- Sits in each fixing hole of a machine guard's polycarbonate panes, so that the screw can be tight while the pane stays free to grow.
- Pane: 4.76 mm thick, holes 9.5 mm, outer holes up to 1,004 x 1,014 mm apart, which is 1,427 mm from corner to corner. Its frame is aluminium.
- Behind the pane: a bracket with a flat seat at least 10 mm across and an M5 thread.
- Screw: M5 button head, 9.5 mm across, tightened to 3 N m, which clamps with about 3 kN.
- Indoors, with swings of 25 °C from the day of assembly.
- 2,240 a year.

The clamp force has to go from screw head to bracket without squeezing the plastic, so this is a metal tube with a flange. At over two thousand a year it is bar work: turned, drilled and parted off in 6061-T6, then tumbled.

The shank is 5.1 mm long. The pane's nominal 4.76 mm is too short for it: polycarbonate sheet can run 5% over, to 5.0 mm, and the screw would then clamp the plastic. At 5.1 mm the flange holds the pane without loading it, and a sheet of nominal thickness has 0.34 mm of play. Polycarbonate grows about 42 millionths per °C more than aluminium: 1,427 mm x 25 °C gives 1.5 mm, or 0.75 mm at each corner. An 8 mm shank in the 9.5 mm hole leaves just 0.75 mm all round, and nothing for holes that are a little out of place. So the shank is 7.5 mm across, which leaves 1 mm: 0.75 mm for growth and 0.25 mm for the holes.

The bore is 5.5 mm for the M5. The smallest ring, at the chamfered end, is 15.8 mm², so 3 kN makes about 190 MPa, below the 240 MPa that 6061-T6 bar yields at or above. The end chamfer is only 0.2 mm for this reason: 0.3 mm leaves 13.6 mm² and makes 220 MPa. The 20 mm flange, 1.5 thick, still covers the hole by 4.25 mm when the pane has moved fully to one side.

The model, in build123d:

```python
"""Pane sleeve."""

from functools import cache
from build123d import *

SLEEVE_L = 5.1  # the pane is 4.76 thick, and up to 5.0 where the sheet runs over
CLEAR = {3: 3.4, 4: 4.5, 5: 5.5, 6: 6.6, 8: 9, 10: 11, 12: 13.5}
SLEEVE_D, SLEEVE_FLANGE = 7.5, (20, 1.5)  # a sleeve in each hole of a pane takes the screw's force, and leaves the pane room to grow


def turned(section, mode=Mode.ADD):
    """A body about z from its half section of (r, z) corners."""
    with BuildSketch(Plane.XZ) as half:
        Polygon(*section, align=None)
    revolve(half.sketch, Axis.Z, mode=mode)


def sleeve_section(screw, d, flange):
    """A flanged sleeve whose shank is a little longer than the thickest polycarbonate."""
    bore, rim, top = CLEAR[screw] / 2, flange[0] / 2, flange[1]
    return [(bore, -SLEEVE_L), (d / 2 - 0.2, -SLEEVE_L), (d / 2, 0.2 - SLEEVE_L), (d / 2, 0), (rim, 0), (rim, top), (bore, top)]


SLEEVE_SECTION = sleeve_section(5, SLEEVE_D, SLEEVE_FLANGE)


@cache
def make_pane_sleeve():
    with BuildPart() as sleeve:
        turned(SLEEVE_SECTION)
    return sleeve.part


result = make_pane_sleeve()
```
